Please design the bed of a small motorised slide, 2,000 a year. It joins two end plates whose inner faces are 308 mm apart, and it is the track for the table's four wheels.

Measure from the bed's underside and centre line. The wheels turn about upright axes, 28.6 mm to either side and 10 mm up. Each is 21.5 mm in diameter and 9 mm wide, with 45° flanks 2.2 mm deep at both rims. A wheel bears up to 70 N up or down; in a stall 115 N, and 133 N sideways. The table's underside passes 21 mm up.

Each plate is held by two M5 screws, 10 mm up and 10 mm to either side, that reach 11 mm into the bed. Two 2.5 mm dowels, 17.7 mm up and 17.7 mm to either side, go in 6 mm and set the plate true to the front wheels. The user bolts the bed down with M5 screws anywhere along its length, and a small stop is screwed on top. Indoor use.

Track, fixing slots and screw holes all run the full length, so one extruded section gives them together: a 20 × 40 mm slotted profile in 6063-T6, sawn to 308 mm and clear anodised. Only the ends are machined.

The side slots open 6.2 mm, with 1.3 mm bevels at 45°. Both flanks lie on the bevels when the wheel's rim sinks 2.1 mm into the slot, so one wheel holds the table up, down and sideways. The axes stand 0.05 mm nearer than that, which preloads the wheels. The slots above and below take M5 slot nuts at any position.

The two core holes are 4.2 mm, the tapping size for M5, and are threaded 15 mm deep for screws that reach 11 mm. The dowels sit in the upper corners, where the section is a solid square of about 4.5 mm; that leaves about 1 mm of wall around each. Their seats are reamed to 2.48 mm for a press fit, in a jig that registers in the front track, because the plates must line up with the front wheels.

CAD program (CadQuery, mm):

```python
"""Base. The bed and the wheels' track, along z. The origin is in the middle of one end, 10 mm above the underside; y is up, and the front is on -x. Each end has two M5 threads, and two dowel seats that are placed from the front V track."""

import math
import cadquery as cq

SPAN = 308
EDGE_BREAK = 0.3
BASE_W, BASE_H, BASE_R = 40, 20, 1.5
BASE_SLOT = dict(mouth=6.2, lip=1.8, room=11, depth=6.1, web=1.5, bevel=0.6, side_bevel=1.3)
BASE_CORE_D = 4.2  # tapping size of M5
BASE_TAP_DEPTH = 15
DIE_R = 0.4  # on the extrusions' sharp corners
DOWEL, DOWEL_INSET, DOWEL_DEPTH = (2.5, 10), 2.3, 6  # two in each end, in the solid upper corners
DOWEL_SEAT_D = DOWEL[0] - 0.02
DOWEL_Y, DOWEL_Z = BASE_W / 2 - DOWEL_INSET, BASE_H - DOWEL_INSET
PLATE_SCREW = (5, 16)


def slot_knee(cell, slot):
    """Where a slot's wall turns into the diagonal web, and half the width of its floor."""
    shift = slot["web"] / math.sqrt(2)
    return slot["room"] / 2 + shift, cell / 2 - slot["depth"] - shift


def profile(cell, corner_r, slot, core_d, length):
    """A slotted profile of two square cells side by side: six T-slots, two core holes and a middle void."""
    face, floor = cell / 2, cell / 2 - slot["depth"]
    mouth, room, under_lip = slot["mouth"] / 2, slot["room"] / 2, cell / 2 - slot["lip"]
    knee, floor_half = slot_knee(cell, slot)
    void = [(face - floor, floor_half), (face - knee, room), (face - knee, under_lip)]
    void += [(-x, y) for x, y in void[::-1]]
    void += [(-x, -y) for x, y in void]

    def t_slot(bevel):
        lip = [(mouth + bevel, face), (mouth, face - bevel)] if bevel else [(mouth, face)]
        wall = [*lip, (mouth, under_lip), (room, under_lip), (room, knee), (floor_half, floor)]
        return [*wall[::-1], *[(-x, y) for x, y in wall]]

    def at_corner(e):
        c = e.Center()
        return abs(c.x) > cell - 0.01 and abs(c.y) > face - 0.01

    def on_bevel(e):
        c = e.Center()
        return slot["bevel"] > 0 and min(face - abs(c.y), cell - abs(c.x)) < slot["side_bevel"] + 0.01

    body = cq.Workplane("XY").rect(2 * cell, cell).extrude(length)
    for side in (-1, 1):
        for turn, bevel in ((0, slot["bevel"]), (180, slot["bevel"]), (-90 * side, slot["side_bevel"])):
            body = body.cut(
                cq.Workplane("XY")
                .polyline(t_slot(bevel))
                .close()
                .extrude(length)
                .rotate((0, 0, 0), (0, 0, 1), turn)
                .translate((side * face, 0, 0))
            )
    body = body.cut(cq.Workplane("XY").polyline(void).close().extrude(length))
    body = body.edges("|Z").filter(lambda e: not at_corner(e) and not on_bevel(e)).fillet(DIE_R)
    body = body.edges("|Z").filter(at_corner).fillet(corner_r)
    return (
        body.faces(">Z")
        .workplane(origin=(0, 0, 0))
        .pushPoints([(-cell / 2, 0), (cell / 2, 0)])
        .hole(core_d)
    )


base = profile(BASE_H, BASE_R, BASE_SLOT, BASE_CORE_D, SPAN)
for end in (
    cq.Plane(origin=(0, 0, SPAN), xDir=(1, 0, 0), normal=(0, 0, 1)),
    cq.Plane(origin=(0, 0, 0), xDir=(-1, 0, 0), normal=(0, 0, -1)),
):
    base = (
        base.copyWorkplane(cq.Workplane(end))
        .pushPoints([(-BASE_H / 2, 0), (BASE_H / 2, 0)])
        .cskHole(PLATE_SCREW[0], PLATE_SCREW[0] + 2 * EDGE_BREAK, 90, BASE_TAP_DEPTH)
        .pushPoints([(x, DOWEL_Z - BASE_H / 2) for x in (-DOWEL_Y, DOWEL_Y)])
        .cskHole(DOWEL_SEAT_D, DOWEL_SEAT_D + 2 * EDGE_BREAK, 90, DOWEL_DEPTH)
    )

result = base
```
